A drone's battery plug needs a firm seat at the tail, between two plates. Take the plug's axis, midway between two posts, as datum: y aft, z up, mm.

- Posts: x ±22.5, 6 across for 4.5 at each end, waist 4.8.
- Lower plate's top: z -24.5, with 3.2 holes at (±22.5,-6.25). Upper plate's underside: z 10.5.
- XT90 panel plug, facing aft: body 22.5 x 12.5, 16 deep; flange 42 x 15.5; M3 screws at x ±16.25.
- Screw heads, 5.7 across and 1.65 high, hang from the upper plate at (±15,-1). A 2 mm key must reach them from below and back them out by 5.
- Propellers of 63.5 radius turn about (±89.5,-22).

Plugging pushes and pulls with 60 N. The plug must come out for soldering with the seat left in place. The seat slides on from below before the lower plate is fitted. Outdoors; 120 a year. The shop can't make rubber-like parts.

The 60 N acts below the posts' thick upper ends, the only place where the block's 6.3 mm bores bear closely. Left at that, the block would tip. A 4.5 mm square leg ahead of each post therefore reaches down and pegs into the lower plate. The two pegs take about 15 N between them: 7.5 N x 14.5 mm on 15.2 mm³ is 7 MPa, which is low for PA12.

The legs also hold the block up under the upper plate, with 0.3 mm of play, so it needs no screws of its own. The plug's screws go into brass inserts from aft, and the plug comes out alone.

Under each hanging screw head is a well 6.8 mm deep, room for the head and its 5 mm of travel, with a 3.4 mm way below it for the key. At 54 mm wide, with cut corners, the block clears the blades by 2 mm. Wells, bores and legs in one piece suit printing.

CAD program (CadQuery, mm):

```python
"""Inlet block. Slides over the two lower tail posts, and is shut in between the plates with its legs pegged into the bottom one.
Origin midway between those posts, on the inlet's axis."""

import cadquery as cq

PLATE = 3
POST_LENGTH = 35
FOOT_HEIGHT = 8
BOTTOM_Z = FOOT_HEIGHT
MIDDLE_Z = BOTTOM_Z + PLATE + POST_LENGTH
TAIL_POST = (15, 91)
BLOCK_POST = (22.5, 92)
POST_END_D = 6
M3_CLEAR = 3.2
PLAY, SNUG, LEAD_IN = 0.5, 0.3, 0.4
PEG_D, PEG = 2.8, 1.8  # pegs in M3_CLEAR holes of the plates
XT90_Z = 35.5
XT90_SCREW_PITCH = 32.5
XT90_BODY = (22.5, 12.5, 16)
BLOCK_WIDTH, BLOCK_DEPTH, BLOCK_FACET, BLOCK_Z = 54, 12, 4, 25.5
LEG, LEG_REACH = 4.5, 6.25  # stiff nylon can't cling to the posts, so the block stands on a leg ahead of each
INSERT_D = 4
INSERT_HOLE = 4.5
SCREW_HOLE = 6
KEY_WAY_D, HEAD_WELL = 3.4, 6.8  # for the screws of the upper tail posts, which can back right out
BUTTON_D = 5.7

width, height = (size + PLAY for size in XT90_BODY[:2])
top, under, sole = MIDDLE_Z - SNUG - XT90_Z, BLOCK_Z - XT90_Z, BOTTOM_Z + PLATE - XT90_Z
screw, bore = (TAIL_POST[0], TAIL_POST[1] - BLOCK_POST[1]), POST_END_D + SNUG

foot = (BLOCK_POST[0], -LEG_REACH, sole)
peg = cq.Workplane("XY", origin=foot).circle(PEG_D / 2).extrude(-PEG).faces("<Z").edges().chamfer(LEAD_IN)
leg = cq.Workplane("XY", origin=foot).box(LEG, LEG, top - sole, centered=(True, True, False))

block = (
    cq.Workplane("XY", origin=(0, 0, under))
    .box(BLOCK_WIDTH / 2, BLOCK_DEPTH, top - under, centered=(False, True, False))
    .edges("|Z and >X")
    .chamfer(BLOCK_FACET)
    .faces(">Z")
    .workplane(origin=(0, 0, 0))
    .moveTo(BLOCK_POST[0], 0)
    .hole(bore)
    .faces(">Z")
    .edges("%CIRCLE")
    .chamfer(LEAD_IN)
    .faces(">Z")
    .workplane(origin=(0, 0, 0))
    .moveTo(width / 2, screw[1])
    .slot2D(2 * (screw[0] - width / 2) + BUTTON_D + PLAY, BUTTON_D + PLAY)
    .cutBlind(-HEAD_WELL)
    .faces(">Z")
    .workplane(origin=(0, 0, 0))
    .moveTo(*screw)
    .hole(KEY_WAY_D)
    .copyWorkplane(cq.Workplane("ZX", origin=(XT90_SCREW_PITCH / 2, BLOCK_DEPTH / 2, 0)))
    .cboreHole(M3_CLEAR, INSERT_D, INSERT_HOLE, SCREW_HOLE)
    .union(leg)
    .union(peg)
)
opening = cq.Workplane("XY", origin=(0, 0, -height / 2)).box(
    width, BLOCK_DEPTH, POST_LENGTH, centered=(True, True, False)
)

result = block.mirror("YZ", union=True).cut(opening).clean()
```
